This part holds the steering pivot of a robot's driven front wheel: two 35 × 62 × 18 mm tapered roller bearings, centred 10 and 60 mm above the top face of a 10 mm steel plate, with a 45 × 62 × 7 mm shaft seal outside each and grease between them. The plate has an 80.3 mm hole and four M10 threads on a 106 mm circle, at 45° to the robot's length. Bolt heads turn 13.6 mm below the plate's top face, a lock nut turns 79 mm above it, and a motor flange begins 72 mm ahead of the axis. The wheel pushes with up to 1,440 N at the floor, 348 mm below that face, and carries about 2,000 N; 300 are needed a year, for wet floors.

The push at the floor tips the pivot, and the two bearings, 50 mm apart, answer with 1,440 × 408 / 50 = 11.8 kN at the lower one. Spread over its 62 × 18 mm seat that is 11 MPa, which aluminium bears easily. At 300 a year I turn the housing from a sawn billet of 6061-T6, which needs no pattern.

Both seats are bored to 61.98 mm for a light press. A 55 mm bore between them leaves shoulders 3.5 mm high, against which the outer rings bear. The seats run on outward to take the seals.

An 80 mm spigot centres the housing in the plate. The 130 mm flange is 10 mm thick and stays 7 mm clear of the motor. The wheel's load lifts it while the push tips it, so the farthest screw carries about 3.3 kN, which suits M10. A tapped M6 hole for a grease nipple enters midway between the bearings.

The part in CadQuery (millimetres):

```python
"""Steering housing. z = 0 is its foot, 8 mm below the plate's top face; x points ahead."""

import cadquery as cq

TIGHT = 0.01
SEAL, TAPER_W, TAPER_Z = (45, 62, 7), 18, (9, 59)  # shaft seals, and the two bearings above the housing's foot

HOUSING_SEAT = 31 - TIGHT
HOUSING_TOP = TAPER_Z[1] + TAPER_W + SEAL[2] + 2
HOUSING = [(HOUSING_SEAT, 0.5), (31.5, 0), (39.4, 0), (40, 0.6), (40, 8), (65, 8), (65, 18), (40, 18), (40, HOUSING_TOP - 1), (39, HOUSING_TOP), (31.5, HOUSING_TOP), (HOUSING_SEAT, HOUSING_TOP - 0.5),
           (HOUSING_SEAT, TAPER_Z[1]), (27.5, TAPER_Z[1]), (27.5, TAPER_Z[0] + TAPER_W), (HOUSING_SEAT, TAPER_Z[0] + TAPER_W)]
NIPPLE = (-40, 0, (sum(TAPER_Z) + TAPER_W) / 2)

housing = cq.Workplane("XZ").polyline(HOUSING).close().revolve(360, (0, 0, 0), (0, 1, 0))
screws = cq.Workplane("XY", origin=(0, 0, 8)).polarArray(53, 45, 360, 4).circle(11 / 2).extrude(10)
nipple = cq.Workplane("YZ", origin=NIPPLE).workplane(offset=-1).circle(6 / 2).extrude(14 + 1)

result = housing.cut(screws).cut(nipple)
```
